Cables and air tubes twist inside the hollow steel pins of a robot's joints, and their jackets must not rub on steel edges. The pin is a tube of 42 mm bore, 48 mm long from its outer face to its far end, both open. Up to seven leads pass through: two of 10 mm, two of 7 and three of 6, turning up to 125° each way and bending sharply just outside. Screw heads on the outer face leave a free circle of 64 mm. A fitter should be able to put this liner in and take it out by hand. There are two in each arm, so 200 a year.

A liner that snaps in needs no screws, so I print a PA12 sleeve with a barb. It is 41.6 mm outside and 36 mm inside. The leads fill 319 of its 1018 mm², about 31 %, so they can move against each other.

The outer mouth is rounded to R4 and the far one to R2, because the leads bend there. A 50 × 2 mm flange stops the sleeve on the pin's face, well inside the screw heads.

Behind the far end the barb is 43 mm across. Eight slits, 32 mm long, divide the sleeve into fingers that bend in by 0.5 mm to pass the bore. Taken as flat strips they strain by 1.5 × 2.8 × 0.5 / 32² = 0.2 %. Both flanks of the barb slope, so a thumb can push it out again.

The model, in CadQuery:

```python
"""Cable bush."""

import cadquery as cq

BIG_PIN = dict(bearing=(50, 80, 16), flange=(90, 8), reach=22, bore=42)
FLOAT = 1
BUSH_WALL, BUSH_PLAY, BUSH_FLANGE, BUSH_BARB, BUSH_SLITS = 3, 0.2, (4, 2), (0.5, 3), (8, 1.2, 32)  # slits: count, width, length


def pin_length(pin):
    return pin["reach"] + pin["bearing"][2] + 2 * FLOAT


pin = BIG_PIN

(rim, thick), (barb, nose), (count, gap, slit) = BUSH_FLANGE, BUSH_BARB, BUSH_SLITS
hole, long = pin["bore"], pin_length(pin) + pin["flange"][1] + nose
outside, bore, flange, crest = hole - 2 * BUSH_PLAY, hole - 2 * BUSH_WALL, hole + 2 * rim, hole + 2 * barb

bush = (
    cq.Workplane("XZ")
    .polyline([
        (flange / 2, 0),
        (flange / 2, thick),
        (bore / 2, thick),
        (bore / 2, -long),
        (crest / 2 - 1, -long),
        (crest / 2, nose - barb - BUSH_PLAY - long),
        (outside / 2, nose - long),
        (outside / 2, 0),
    ])
    .close()
    .revolve(360, (0, 0), (0, 1))
    .faces(">Z").edges(cq.selectors.RadiusNthSelector(0)).fillet(4)
    .faces("<Z").edges(cq.selectors.RadiusNthSelector(0)).fillet(2)
)

slits = (
    cq.Workplane("XY", origin=(0, 0, -long))
    .polarArray(hole / 2, 0, 360, count)
    .rect(4 * BUSH_WALL, gap)
    .extrude(slit)
)

result = bush.cut(slits)
```
